If a placing head runs away, a hydraulic shock absorber stops it. Design the bracket that holds the absorber; we need 1200 a year.

The absorber has an M20 × 1.5 body 110 mm long, a 24 mm hexagon lock nut 6 mm thick, a 14 mm cap and 25 mm of stroke. It takes 96 J, with a peak of about 4.8 kN along its axis, which lies parallel to the mounting face.

Heights are from that face. The bracket is used in two places. On a steel beam it stands in a lane 31 mm wide between raised strips, and the striker covers heights 17 to 49 mm; a cable passes at 41 mm. On a moving carriage the striker covers 0 to 32 mm. In both places the whole cap must meet the striker. The beam's wall is 9.5 mm thick and can't be reached from behind.

Both strikers cover heights 17 to 32 mm, and the cap is 14 mm across, so the axis must lie at 24 or 25 mm. At 24 mm one bracket serves both places.

It is an upside-down T, milled from 6061-T6, which keeps the moving carriage light. The width is 28 mm in the 31 mm lane and leaves 4 mm of metal beside the thread. The top is at 38 mm, 3 mm under the cable. The post is 20 mm thick, all of it thread for the body.

The foot is 76 mm long and 7 mm thick, with two M8 screws 48 mm apart. Their button heads end at 11.4 mm, below the absorber's body at 14.

Tipping about the rear toe, 4.8 kN × 24 mm over 62 mm pulls the front screw with 1.86 kN. Fourteen millimetres from the post, that bends the foot at about 114 MPa. The toe presses back just as hard, 28 mm from the post, and bends the foot there at about 228 MPa, against a yield near 275. It holds, with a fifth to spare.

The model, in CadQuery:

```python
"""Shock bracket."""

import cadquery as cq

CLEARANCE = {3: 3.4, 4: 4.5, 5: 5.5, 6: 6.6, 8: 9, 10: 11}
SHOCK_D = 20
SHOCK_H = 24
DOG_L = 76
DOG_W = 28
DOG_PITCH = 48
SHOCK_FOOT = 7
SHOCK_POST = 20

foot = (
    cq.Workplane("XY")
    .box(DOG_L, DOG_W, SHOCK_FOOT, centered=(True, True, False))
    .edges("|Y and >Z")
    .fillet(1)
)
post = (
    cq.Workplane("XY")
    .box(SHOCK_POST, DOG_W, SHOCK_H + DOG_W / 2, centered=(True, True, False))
    .edges("|Y and >Z")
    .fillet(1)
)
bracket = foot.union(post)
bracket = (
    bracket.edges("|Y")
    .edges(
        cq.selectors.BoxSelector(
            (-SHOCK_POST / 2 - 1, -1, SHOCK_FOOT - 1),
            (SHOCK_POST / 2 + 1, 1, SHOCK_FOOT + 1),
        )
    )
    .fillet(3)
)

bore = (
    cq.Workplane("YZ", origin=(0, 0, SHOCK_H))
    .circle(SHOCK_D / 2)
    .extrude(SHOCK_POST / 2, both=True)
)
bolt_holes = (
    cq.Workplane("XY")
    .pushPoints([(-DOG_PITCH / 2, 0), (DOG_PITCH / 2, 0)])
    .circle(CLEARANCE[8] / 2)
    .extrude(SHOCK_FOOT)
)

result = bracket.cut(bore).cut(bolt_holes)
```
